An 8 mm inductive switch has to detect where a gripper's jaw stands, by a small target that the fitter can shift 4 mm along the jaw and lock. The target runs in a T-slot in the jaw's underside, from which heights count: the slot is 5.8 mm wide up to 0.7 mm, then 7.2 mm wide up to 3.6 mm, with an M2 spindle screw at height 1.8, 1.65 mm to one side of the middle, and an M2 lock screw bearing on the target's end at the mirrored place. The slot is closed at both ends; the target is laid in from below at the inner end, through an opening 5.8 mm along the jaw and 7.2 mm across, with corners of 1.6 mm radius. The switch's face is 2.6 mm below the jaw behind a plastic wall 0.5 mm thick; the target carries only its own inertia, in grease, and 1,800 are needed a year.

An inductive switch responds best to steel, so the cam is C45, blackened. Its T-section is milled, drilled and tapped on the end of a bar, then cut off, faced to length and chamfered.

The head is 7 mm wide and the neck 5.6 mm, which leaves 0.1 mm at each side. Above and below the head there is 0.025 mm, so the cam slides but hardly tilts. It stands 1.8 mm out of the jaw: 0.8 mm from the switch's face and 0.3 mm clear of the plastic.

A length of 4 mm gives the M2 spindle 3 to 4 mm of thread, depending on the cam's place. The tapped hole sits 1.65 mm off the middle. The other half of the end face stays plain, for the lock screw to press on while the spindle pulls against it.

The head's four upright edges have a chamfer of 0.5 mm, so that the cam goes into the slot. Along the sides of the head the opening's round corners leave 3.71 mm of length: with square corners the head would have 4 mm there and stick, with the chamfers it has 3 mm.

The part in CadQuery (millimetres):

```python
"""Switch cam."""

import cadquery as cq

CAM_L, CAM_W, CAM_NECK_W, CAM_OUT = 4, 7, 5.6, 1.8
CAM_SLOT_H = 3.6
CAM_LEDGE_T = 0.7
CAM_PLAY = 0.025
CAM_EDGE = 0.5  # chamfer that takes the head past the round corners of the slot's opening
CAM_SCREW = 2
CAM_SCREW_Y = 1.65
CAM_SCREW_Z = 1.8
CAM_TOP, CAM_SHOULDER = CAM_SLOT_H - CAM_PLAY - CAM_SCREW_Z, CAM_LEDGE_T + CAM_PLAY - CAM_SCREW_Z  # from its screws
CAM_BOTTOM = -CAM_OUT - CAM_SCREW_Z


def cam_section():
    """Corners (y, z) of the switch cam, clockwise."""
    side = [(CAM_W / 2, CAM_TOP), (CAM_W / 2, CAM_SHOULDER), (CAM_NECK_W / 2, CAM_SHOULDER), (CAM_NECK_W / 2, CAM_BOTTOM)]
    return side + [(-y, z) for y, z in reversed(side)]


screw_hole = (
    cq.Workplane("YZ")
    .moveTo(-CAM_SCREW_Y, 0)
    .circle(CAM_SCREW / 2)
    .extrude(CAM_L / 2, both=True)
)

cam = (
    cq.Workplane("YZ")
    .polyline(cam_section())
    .close()
    .extrude(CAM_L / 2, both=True)
    .edges("|Z")
    .edges(">Z")
    .chamfer(CAM_EDGE)
    .cut(screw_hole)
)

result = cam
```
